Upper half of the hood over a tilting spray head's gears and electronics. Two heads use it: 40 a year. Datum: tilt axis at x = 0, z = 0; x along the spray, y from the head's middle.

- Lower half meets it at z = 0.5. Half widths there: 38 at x = −68, 55 at −59, 65 at −45, 71 at −22, 72 from 6 to 66, 71 towards the front.
- The lower half has M3 threads at (−44, ±21) and (70, 60).
- Inside: a frame wall 66 high at x = 82, then the snout's flange to x = 86, 69 high and 67.8 half wide. Overlap the flange.
- A visor begins at x = 95.
- A fixed Ø50 shaft foot enters from the side at y = 61.5 to 74.5; the hood turns round it.
- Spray falls on it and staff wipe it. It carries no load.

A curved shell without load, needed 40 times a year, is printed in ASA with 2.4 mm walls; a mould would not pay.

The outside follows the given seam line. Above it the sides lean inward and the roof is chamfered, so liquid runs off. The roof rises to 73 mm at the front, which leaves about 1.3 mm over the snout's flange.

The front edge slants from x = 84 at the seam to 93 at the roof. It overlaps the flange all round and stays 2 mm short of the visor.

A half-round cut-out of Ø53 leaves 1.5 mm round the shaft foot. Apart from its screw holes the crown has no other opening, since spray falls on it.

Three 11.4 mm posts stand over the lower half's threads. Their 3.4 mm holes are widened to 6.5 mm from above, down to 6 mm over the seam, so short M3 screws reach and their heads are sunk. Left open, these are three wells, 40 to 50 mm deep: disinfectant stands in them, out of a cloth's reach, and seeps past the screws to the seam. So once the screws are tight, each well is closed with 15 mm of soft 7 mm EPDM round cord, pushed in and cut flush with the roof. The holes' rims slope, by about 3 mm at the rear and 9 mm at the front: a flat-topped plug leaves a pocket there, while the cut cord leaves none and still seals all round over 6 mm or more. To open the hood, the cords are drawn out with a hook; new ones go in afterwards.

CAD program (build123d, mm):

```python
"""Hood crown."""

import math
from functools import cache
from build123d import *

WALL = 2.4  # printed shells
CLEAR = {3: 3.4, 4: 4.5, 5: 5.5, 6: 6.6, 8: 9}  # clearance holes, ISO 273
INSERT_D = 4
FOOT = (50, 13)
HOOD_ROWS = ((-68, 38, 32), (-59, 55, 46), (-45, 65, 55), (-22, 71, 63), (6, 72, 68), (36, 72, 70), (66, 72, 72), (94, 71, 73))  # x, half width, half height
HOOD_FRONT, HOOD_PARTING, HOOD_SCREWS, HOOD_TIES = 84, 0.5, ((30, -11), (30, -30)), ((-44, -21), (-44, 21), (70, 60))
HOOD_DRAIN, HOOD_DRAIN_X = (6, 24), -48
HEAD_Y = 74.5  # from the head's middle to its mast
FRAME_LEG_Y = -60
UP = (0, 0, 1)
REAR = (0, -1, 0)
ON = (Align.CENTER, Align.CENTER, Align.MIN)
UNDER = (Align.CENTER, Align.CENTER, Align.MAX)


def spots(way, points):
    """Places whose z axis points along way: where a screw's head bears."""
    return [Location(Plane(p, x_dir=(0, 1, 0) if abs(way[0]) == 1 else (1, 0, 0), z_dir=way)) for p in points]


def among(places, inner):
    return [a * b for a in places for b in inner]


def drill(places, d, depth):
    with Locations(*places):
        Cylinder(d / 2, depth, align=UNDER, mode=Mode.SUBTRACT)


def rod(place, d, length, mode=Mode.ADD):
    with Locations(place):
        Cylinder(d / 2, length, align=ON, mode=mode)


def block(low, high, mode=Mode.ADD):
    with Locations(tuple(min(a, b) for a, b in zip(low, high))):
        Box(*(abs(b - a) for a, b in zip(low, high)), align=Align.MIN, mode=mode)


def level(z):
    return Plane.XY.offset(z)


def rounded(plane, size, r, places=((0, 0),)):
    with BuildSketch(plane) as sketch:
        with Locations(*places):
            if 2 * r >= min(size):
                SlotOverall(max(size), min(size), rotation=90 * (size[1] > size[0]))
            else:
                RectangleRounded(*size[:2], r)
    return sketch.sketch


def outline(plane, points, radii=0):
    """A polygon, with one radius or a radius for each corner."""
    radii = radii if isinstance(radii, (list, tuple)) else [radii] * len(points)
    turn = sum(a[0] * b[1] - a[1] * b[0] for a, b in zip(points, [*points[1:], points[0]]))
    with BuildSketch(plane) as sketch:
        Polygon(*(points if turn > 0 else points[::-1]), align=None)
        for point, r in zip(points, radii):
            if r:
                fillet(sketch.vertices().sort_by_distance((*point, 0))[0], r)
    return sketch.sketch


IN_HEAD = spots(REAR, [(0, HEAD_Y, 0)])[0]
HOOD_SCREW_SPOTS = spots(REAR, [(x, FRAME_LEG_Y - 4, z) for x, z in HOOD_SCREWS])
HOOD_TIE_SPOTS = spots(UP, [(x, y, HOOD_PARTING + 6) for x, y in HOOD_TIES])


def hood_section(x, width, height):
    """Widest along the seam, with leaning sides and a chamfered roof."""
    half = [(width, 0), (width - 0.12 * height, 0.7 * height), (0.55 * width, height), (-0.55 * width, height), (0.12 * height - width, 0.7 * height)]
    return outline(Plane.YZ.offset(x), half + [(-y, -z) for y, z in half], [0, *[0.3 * height] * 4] * 2)


@cache
def hood_form(less):
    rows = [list(r) for r in HOOD_ROWS]
    for k, row in enumerate(rows):
        a, b = HOOD_ROWS[max(k - 1, 0)], HOOD_ROWS[min(k + 1, len(rows) - 1)]
        for i in (1, 2):
            row[i] -= less * math.hypot(1, (b[i] - a[i]) / (b[0] - a[0]))
    with BuildPart() as form:
        loft([hood_section(*row) for row in rows])
        if less:
            block((rows[0][0] - 1, -HEAD_Y, -HEAD_Y), (rows[0][0] + less, HEAD_Y, HEAD_Y), Mode.SUBTRACT)
    return form.part


side = 1
drained = False

rear, front, high = HOOD_ROWS[0][0], HOOD_ROWS[-1][0], HOOD_ROWS[-1][2]
with BuildPart() as room:
    add(hood_form(WALL))
    for x, y in HOOD_TIES:
        rod(Pos(x, y, -high), 11.4, 2 * high, Mode.SUBTRACT)
    if side < 0:
        for place in HOOD_SCREW_SPOTS:
            rod(place * Pos(0, 0, -4), 11, 16, Mode.SUBTRACT)
with BuildPart() as shell:
    add(hood_form(0))
    add(room.part, mode=Mode.SUBTRACT)
    block((rear - 1, -2 * high, HOOD_PARTING), (front + 1, 2 * high, -2 * side * high), Mode.SUBTRACT)
    extrude(outline(Plane.XZ, [(HOOD_FRONT, HOOD_PARTING), (front - 1, side * high), (front - 1, 2 * side * high), (2 * front, HOOD_PARTING)]), amount=2 * high, both=True, mode=Mode.SUBTRACT)
    rod(IN_HEAD, FOOT[0] + 3, 16, Mode.SUBTRACT)
    if side > 0:
        drill(HOOD_TIE_SPOTS, CLEAR[3], 8)
        drill(among(HOOD_TIE_SPOTS, [Pos(0, 0, high)]), 6.5, high)  # closed with 7 mm EPDM cord, cut flush with the roof
    else:
        drill([Pos(x, y, HOOD_PARTING) for x, y in HOOD_TIES], INSERT_D, 8)
        drill(HOOD_SCREW_SPOTS, CLEAR[3], 5)
        drill(among(HOOD_SCREW_SPOTS, [Pos(0, 0, 12)]), 6.5, 12)
    if drained:
        extrude(rounded(level(side * high), HOOD_DRAIN, HOOD_DRAIN[0], [(HOOD_DRAIN_X, 0)]), amount=-side * high / 2, mode=Mode.SUBTRACT)

result = shell.part
```
